The toothed sector in a Bourdon gauge turns the tube's small pull into rotation of the pointer's pinion.

Take its arbor as the origin, seen from the dial, with angles counted counter-clockwise from the line to the pinion. The pinion is 19.8 mm away: 12 teeth, module 0.3, 20 degrees, profile shift +0.3, teeth 2.4 mm long. The arbor's seat is 3 mm across. A link pulls on a rivet with a 1.2 mm shank, which at rest lies at -148.6 degrees and a nominal 6.3 mm out.

Full scale must turn the pinion by 270 degrees, with the sector moving counter-clockwise. A 4 mm pillar stands 9.4 mm out at 54.7 degrees; the sector should stop against it a little past full scale, still in mesh.

The tubes' strokes scatter, so the fitter must be able to trim the span. The teeth carry only a hairspring's 0.3 N·mm. 30,000 a year.

The centre distance and the pinion fix the wheel: 2 × 19.8 / 0.3 = 132 teeth, less 12, is 120. The ratio is 10, so the sector swings 27 degrees over the scale. Its profile shift is -0.3 to match the pinion.

Only 17 teeth are cut, a fan of 51 degrees. Its edge then meets the pillar after 30.4 degrees, or 304 at the pointer, with two more teeth still to come into mesh.

The tail to the link is a half loop, 1.4 mm wide, not a straight arm. Squeezed or spread with pliers, it shortens or lengthens the 6.3 mm lever and so sets the span.

With so little load, 0.6 mm C260 brass is enough, and it is soft enough to bend at the loop. The blank is stamped, the 3 mm seat reamed, and the teeth hobbed in a stack, so boss and tail stay well inside the tooth circle.

The model, in OpenSCAD:

```openscad
/*
Sector, seen from the dial, with its arbor at the origin.

The x axis is the middle of the fan, which at rest lies 13.5 degrees clockwise of the line to the pinion.
The places of the tube, the pivot and the pins are counted from the pinion's axis.
*/

$fn = 96;

function polar(r, angle) = r * [cos(angle), sin(angle)];

function bearing(v) = atan2(v.y, v.x);

// Where an arm from a meets an arm from b, to the right of the line from a to b.
function elbow(a, arm_a, b, arm_b) =
    let (span = norm(b - a))
    a + polar(arm_a, bearing(b - a) - acos((arm_a^2 + span^2 - arm_b^2) / (2 * arm_a * span)));

// The involute function, in degrees.
function involute(angle) = tan(angle) * 180 / PI - angle;

SOLDER_GAP = 0.15;
TUBE_R = 25;
TUBE_ARC = 260;
TUBE_AT = [-3, 4.5];
TUBE_TAIL = 3;
STRIP = 0.6;
EYE_D = 4;
LUG_L = 4.5;
TIP_HEADING = 90 - TUBE_ARC;
TUBE_END = TUBE_AT + polar(TUBE_R, 180 - TUBE_ARC) + polar(TUBE_TAIL, TIP_HEADING);
TIP_PIN = TUBE_END + polar(SOLDER_GAP + LUG_L, TIP_HEADING);
MODULE = 0.3;
PRESSURE_ANGLE = 20;
SHIFT = 0.3;
BACKLASH = 0.03;
PINION_TEETH = 12;
WHEEL_TEETH = 120;
SECTOR_TEETH = 17;
SWEEP = 270;
RATIO = WHEEL_TEETH / PINION_TEETH;
SWING = SWEEP / RATIO;
PIVOT_ANGLE = -134;
TAIL_R = 6.3;
LOOP_W = 1.4;
LINK_L = 9;
FAN = 360 * SECTOR_TEETH / WHEEL_TEETH;
PIVOT = polar(MODULE * (PINION_TEETH + WHEEL_TEETH) / 2, PIVOT_ANGLE);
SECTOR_ANGLE = PIVOT_ANGLE + 180 - SWING / 2;
TAIL_PIN = elbow(PIVOT, TAIL_R, TIP_PIN, LINK_L);
TAIL_ANGLE = bearing(TAIL_PIN - PIVOT) - SECTOR_ANGLE;
SECTOR_SEAT_D = 3;
RIVET_D = 1.2;

FAN_STEPS = 51;
FLANK_STEPS = 4;

// One involute tooth on the x axis.
module tooth(teeth, shift) {
    base = MODULE * teeth / 2 * cos(PRESSURE_ANGLE);
    root = MODULE * (teeth / 2 + shift - 1.25);
    tip = MODULE * (teeth / 2 + shift + 1);
    half = (90 + (2 * shift * tan(PRESSURE_ANGLE) - BACKLASH / MODULE) * 180 / PI) / teeth
        + involute(PRESSURE_ANGLE);
    low = max(base, root);
    flank = [
        for (i = [0 : FLANK_STEPS])
            let (r = low + (tip - low) * i / FLANK_STEPS)
            polar(r, half - involute(acos(base / r)))
    ];
    foot = polar(root - MODULE, bearing(flank[0]));
    side = concat([foot], flank);
    polygon(concat(
        side,
        [for (i = [len(side) - 1 : -1 : 0]) [side[i].x, -side[i].y]]
    ));
}

// The looped tail that is squeezed or spread to set the span.
module loop() {
    outer = (TAIL_R + LOOP_W) / 2;
    inner = (TAIL_R - LOOP_W) / 2;
    rotate(TAIL_ANGLE)
        translate([TAIL_R / 2, 0])
            intersection() {
                difference() {
                    circle(r = outer);
                    circle(r = inner);
                }
                translate([-outer, -outer])
                    square([2 * outer, outer]);
            }
}

// The fan up to that radius, its boss, and the looped tail.
module sector_blank(radius) {
    eye = polar(TAIL_R, TAIL_ANGLE);
    difference() {
        union() {
            polygon(concat(
                [[0, 0]],
                [for (i = [0 : FAN_STEPS]) polar(radius, -FAN / 2 + FAN * i / FAN_STEPS)]
            ));
            loop();
            circle(r = SECTOR_SEAT_D);
            translate(eye) circle(d = EYE_D);
        }
        circle(d = SECTOR_SEAT_D);
        translate(eye) circle(d = RIVET_D);
    }
}

span = 360 * (SECTOR_TEETH - 1) / WHEEL_TEETH;

linear_extrude(STRIP)
    union() {
        sector_blank(MODULE * (WHEEL_TEETH / 2 - SHIFT - 1.25));
        for (i = [0 : SECTOR_TEETH - 1])
            rotate(-span / 2 + i * span / (SECTOR_TEETH - 1))
                tooth(WHEEL_TEETH, -SHIFT);
    }
```
